- Closes the top of a small mapping robot, and carries its lidar and a bolted payload of 0.5 kg.
- Datum: body centre on the lid's underside, x to the rear. Body 200 × 140 mm, R20 corners.
- The wall below has M3 threads at x −90, −30 and 90, y ±60, and 5.3 mm peg holes, 6 deep, at x 30, y ±60. The peg hole at y 60 is 1 mm longer, along y. For add-ons the wall also has pockets for M3 nuts at x ±90, y 0 and ±30, and at x −60 and 0, y ±60.
- Three lidar posts, 12 mm across, stand at (−75, 0) and (−3.5, ±17.8). Each has a 7 mm hexagon, 1.4 long, at its foot, and an M3 thread from below.
- A 60 mm fan hangs under the centre, with holes on a 50 mm square, and blows upward.
- An adapter board hangs at (−50, 0), with holes on 20 × 35 mm and a 6 mm high socket on top. The lidar's lead comes down to it.
- Payload screws: M3 on a 20 mm grid, behind the fan.
- It must not go on back to front. Five a year.

The payload is the first thing to check. Among its screws, two open slots and the holes leave 19.5 mm of a 50 mm strip. 5 N there gives about 3 MPa in a 4 mm plate, so 4 mm is ample. I print the lid in PETG with its top on the bed, so fan seat and bosses grow upward.

The fan's inserts need more than 4 mm. A 3 mm seat round the grille gives 7 mm there. Six slots form the 58 mm grille, and one stops short of the two posts that stand over it.

The posts sit in hexagon sockets, which centre them and keep them from turning. Printed this way up, each socket's floor has to be bridged round its screw hole, so a slot and then a square, one layer each, give the bridges straight edges.

The adapter hangs on 10 mm bosses, which clear its 6 mm socket. Screws at x −30 and pegs at x 30 let the lid fit one way only.

The model, in build123d:

```python
"""Lid."""

import math
from build123d import *

M3_HOLE = 3.5
INSERT_OVER = 1  # a heat-set insert's hole is this much over its thread
INSERT_HOLE_DEPTH = 7.5
LEAD_IN, LAYER = 0.5, 0.2
PILOT_PLAY = 0.15
PEG_D = 5
PEG_L = 3
FAR_SCREW, SCREW_FLOAT = 80, 0.5  # so far from the first peg, a screw's hole is longer by the float
BODY_L, BODY_W, BODY_R = 200, 140, 20
PLATE_T = 4
RIM_X, RIM_Y, RIM_PITCH = 90, 60, 30  # the row of screw holes round the lid
GRILLE_D, GRILLE_SLOTS, GRILLE_PITCH, GRILLE_W = 58, 6, 10, 5
LID_GRID_X, LID_GRID_PITCH, LID_GRID = 60, 20, (3, 7)
LID_SLOTS = ((-51, 0, 25), (50, -30, 30), (70, -30, 30))  # x, y, length
LID_SLOT_W = 10
FAN_SIZE = 60
FAN_PITCH = 50
FAN_SEAT_H = 3
ADAPTER_X, ADAPTER_PITCH = -50, (20, 35)
ADAPTER_DROP = 10
LIDAR_X = -40
POST_D = 12
POST_SPIGOT, POST_SPIGOT_L = 7, 1.4  # a hexagon, across its flats
LIDAR_FEET = ((-35, 0), (36.5, -17.8), (36.5, 17.8))
BOSS_D = 8
UP = (0, 0, 1)
DOWN = (0, 0, -1)
FRONT = (-1, 0, 0)
REAR = (1, 0, 0)
RIGHT = (0, 1, 0)
ON_BASE = (Align.CENTER, Align.CENTER, Align.MIN)
HANGING = (Align.CENTER, Align.CENTER, Align.MAX)


def grid(pitch, centre=(0, 0)):
    """The four corners of a hole pattern."""
    return [(centre[0] + i * pitch[0] / 2, centre[1] + j * pitch[1] / 2) for i in (-1, 1) for j in (-1, 1)]


def seat(at, way):
    """A place on a face whose z axis points out of it."""
    return Plane(origin=at, x_dir=RIGHT if way in (FRONT, REAR) else REAR, z_dir=way).location


def seats(points, z, way=UP):
    return [seat((x, y, z), way) for x, y in points]


def bore(places, d, depth):
    with Locations(*places):
        Cylinder(d / 2, depth, align=HANGING, mode=Mode.SUBTRACT)


def boss(places, d, height):
    with Locations(*places):
        Cylinder(d / 2, height, align=ON_BASE)


def insert_holes(places, thread=3, depth=INSERT_HOLE_DEPTH):
    bore(places, thread + INSERT_OVER, depth)


def pegs(places, length=PEG_L):
    boss(places, PEG_D, length - LEAD_IN)
    with Locations(*[place * Pos(Z=length - LEAD_IN) for place in places]):
        Cone(PEG_D / 2, PEG_D / 2 - LEAD_IN, LEAD_IN, align=ON_BASE)


def long_hole(place, toward, d, spare, depth):
    with BuildSketch(Plane(place.position, toward.position - place.position, Plane(place).z_dir), mode=Mode.PRIVATE) as slot:
        SlotCenterToCenter(spare, d)
    extrude(slot.sketch, amount=depth, dir=-Plane(place).z_dir, mode=Mode.SUBTRACT)


def pegged_screw_holes(points, peg_points, thickness):
    """M3 holes through a plate that pegs locate: the far ones point at the first peg, and so take up the prints' shrinkage."""
    peg = seat((*peg_points[0], thickness), UP)
    for place in seats(points, thickness):
        if (place.position - peg.position).length > FAR_SCREW:
            long_hole(place, peg, M3_HOLE, SCREW_FLOAT, thickness)
        else:
            bore([place], M3_HOLE, thickness)


RIM_HOLES = [(x, k * RIM_PITCH) for x in (-RIM_X, RIM_X) for k in range(-2, 3)] + [(-k * RIM_PITCH, y) for k in range(3) for y in (-RIM_Y, RIM_Y)]
LID_SCREWS = [(x, y) for x in (-RIM_X, -RIM_PITCH, RIM_X) for y in (-RIM_Y, RIM_Y)]
SPARE_RIM_HOLES = [point for point in RIM_HOLES if point not in LID_SCREWS]  # these take nuts, for add-ons
LID_PEGS = [(RIM_PITCH, y) for y in (-RIM_Y, RIM_Y)]  # with these and its middle screws the lid fits one way only
POSTS = [(LIDAR_X + x, y) for x, y in LIDAR_FEET]
FAN_SCREWS = grid((FAN_PITCH, FAN_PITCH))
ADAPTER_SCREWS = grid(ADAPTER_PITCH, (ADAPTER_X, 0))

with BuildPart() as lid:
    with BuildSketch(mode=Mode.PRIVATE) as grille:
        with GridLocations(GRILLE_PITCH, 0, GRILLE_SLOTS, 1):
            Rectangle(GRILLE_W, GRILLE_D)
        Circle(GRILLE_D / 2, mode=Mode.INTERSECT)
        for _, y in POSTS[1:]:  # one slot stops short of the lidar's posts
            with Locations((-GRILLE_PITCH / 2, y + math.copysign(POST_D / 2, y))):
                Rectangle(GRILLE_PITCH, 2 * POST_D, mode=Mode.SUBTRACT)
    with BuildSketch():
        RectangleRounded(BODY_L, BODY_W, BODY_R)
        add(grille.sketch, mode=Mode.SUBTRACT)
        for x, y, length in LID_SLOTS:
            with Locations((x, y)):
                SlotOverall(length, LID_SLOT_W, rotation=90, mode=Mode.SUBTRACT)
        with Locations((LID_GRID_X, 0)):
            with GridLocations(LID_GRID_PITCH, LID_GRID_PITCH, *LID_GRID):
                Circle(M3_HOLE / 2, mode=Mode.SUBTRACT)
    extrude(amount=PLATE_T)
    with BuildSketch():  # seat for a 60 mm fan
        RectangleRounded(FAN_SIZE + 2, FAN_SIZE + 2, PLATE_T)
        Circle(GRILLE_D / 2, mode=Mode.SUBTRACT)
    extrude(amount=-FAN_SEAT_H)
    boss(seats(ADAPTER_SCREWS, 0, DOWN), BOSS_D, ADAPTER_DROP)
    pegs(seats(LID_PEGS, 0, DOWN))
    with BuildSketch(Plane.XY.offset(PLATE_T)):  # sockets under the posts
        with Locations(*POSTS):
            RegularPolygon(POST_SPIGOT / 2 + PILOT_PLAY, 6, major_radius=False)
    extrude(amount=-POST_SPIGOT_L, mode=Mode.SUBTRACT)
    with Locations(*seats(POSTS, PLATE_T - POST_SPIGOT_L)):  # a slot and a square, a layer each, let the socket's floor be bridged round its hole
        Box(M3_HOLE, POST_SPIGOT + 2 * PILOT_PLAY, LAYER, align=HANGING, mode=Mode.SUBTRACT)
        Box(M3_HOLE, M3_HOLE, 2 * LAYER, align=HANGING, mode=Mode.SUBTRACT)
    bore(seats(SPARE_RIM_HOLES + POSTS + FAN_SCREWS + ADAPTER_SCREWS, PLATE_T), M3_HOLE, PLATE_T + ADAPTER_DROP)
    pegged_screw_holes(LID_SCREWS, LID_PEGS, PLATE_T)
    insert_holes(seats(FAN_SCREWS, -FAN_SEAT_H, DOWN), depth=FAN_SEAT_H + PLATE_T - 1)
    insert_holes(seats(ADAPTER_SCREWS, -ADAPTER_DROP, DOWN))

result = lid.part
```
